- Foot for a bar load cell that weighs portions of fish feed on a boat's deck.
- Datum: on the deck, under the middle of the cell's free-end holes; x runs along the cell to its fixed end.
- Cell: 12.7 mm square, from x = −12.5 to 67.5. M5 holes at 47.5 and 62.5 fix it. Its thinned part ends at 37, and everything before that must bend freely.
- At 5 kg the free end sinks about 0.06 mm. An M4 stop screw at x = 0, set from under the deck, must catch it just beyond.
- The 6 mm deck has clearance holes for M4 × 16 screws from below at −15 and 28.
- The bucket hangs 97 mm to one side. A hand on it can put 7.5 kg there.
- On that side, stay within 15 mm of the cell's centre line.
- Splash and feed dust. 10 a year.

A stop that works within hundredths of a millimetre needs a stiff, stable foot, so I mill it from aluminium flat bar. It is 100 mm long, 25 mm wide and 15 mm thick.

The width resists tipping. A hand's 7.5 kg acts 84.5 mm outside the base's edge and makes 6.2 N m about it; over the 12.5 mm from edge to screw line that pulls the two deck screws with about 250 N each. Half the width also stays inside the 15 mm limit.

The cell sits on a raised land that begins at x = 41, behind its thinned part. Ahead of that I mill the top down by 4 mm, so the cell bends freely and dust can be cleaned out. The 11 mm left takes M4 threads for both deck screws, which reach about 9 mm in, and for the stop screw at x = 0.

The M5 screws come from below, and their heads are countersunk so the base lies flat on the deck.

The model, in build123d:

```python
"""Cell base."""

from build123d import *

SIDES = (-1, 1)  # starboard, port
CLEAR = {3: 3.4, 4: 4.5, 5: 5.5}  # clearance holes, ISO 273
SUNK = {3: 6.7, 4: 9, 5: 11.2}  # countersinks for ISO 10642


def facing(at, outward):
    """A place on a face, with z out of the material."""
    return Plane(at, z_dir=outward).location


CELL_PITCH = 15
CELL_SPAN = 55
CELL_FREE = [s * CELL_PITCH / 2 for s in SIDES]
CELL_FIXED = [CELL_SPAN + x for x in CELL_FREE]
CELL_BASE_X, CELL_BASE_W, CELL_BASE_T, CELL_BASE_STEP, CELL_STEP_X = (-25, 75), 25, 15, 11, 41
CELL_BASE_SCREWS = (-15, 28)

start, end = CELL_BASE_X
with BuildPart() as base:
    with Locations((start, 0)):
        Box(end - start, CELL_BASE_W, CELL_BASE_T, align=(Align.MIN, Align.CENTER, Align.MIN))
    with Locations((start, 0, CELL_BASE_STEP)):  # the cell bends freely over this step
        Box(CELL_STEP_X - start, CELL_BASE_W, CELL_BASE_T, align=(Align.MIN, Align.CENTER, Align.MIN), mode=Mode.SUBTRACT)
    with Locations(*[(x, 0) for x in (0, *CELL_BASE_SCREWS)]):  # M4: overload stop and deck screws
        Hole(4 / 2)
    with Locations(*[facing((x, 0, 0), (0, 0, -1)) for x in CELL_FIXED]):
        CounterSinkHole(CLEAR[5] / 2, SUNK[5] / 2, counter_sink_angle=90)

result = base.part
```
